A laser sensor stands on top of a thin aluminium dome on a vehicle's roof. Four M6 screws come up through the 3 mm roof sheet, cross the hollow dome and hold the sensor's seat on its flat crown. The dome is only 1.5 mm thick and would cave in when they are tightened. Find something that carries the clamping force.

From the roof's upper face to the underside of the crown it is 58.5 mm. The screws stand on a 96 mm circle, and the crown's flat is 130 mm across, with a 70 mm hole in its middle. Each screw pulls with about 5 kN. The sensor must stay level, so the four supports have to match. The dome's rim has no seal, so some rain can creep in, and we use 240 a year.

A short tube round each screw takes the 5 kN straight from crown to roof, and the dome's curved wall carries none of it. Aluminium 6061 tube of 14 mm outside diameter with a 3 mm wall has 104 mm² of section, so the stress is about 48 MPa, a fifth of what the alloy stands.

The 8 mm bore leaves 1 mm all round an M6 screw. The tube therefore stays nearly centred by itself and needs no fixing of its own. At 14 mm it also fits easily on the crown's flat, whose outer edge is 17 mm from the screw's axis and whose hole comes within 13 mm of it.

The only size that matters is the length, 58.5 mm. All pieces are sawn against the same stop, so the four under one sensor match and it stands level. Tumbling takes the burrs off the ends, which would otherwise dent the thin crown and let the screws go slack. The metal can stay bare, since 6061 stands the little rain that creeps in.

The part in CadQuery (millimetres):

```python
"""Dome spacer."""

import cadquery as cq

DOME_H = 60
DOME_T = 1.5
DOME_SPACER_D = 14
DOME_SPACER_WALL = 3

result = (
    cq.Workplane("XY")
    .circle(DOME_SPACER_D / 2)
    .circle(DOME_SPACER_D / 2 - DOME_SPACER_WALL)
    .extrude(DOME_H - DOME_T)
)
```
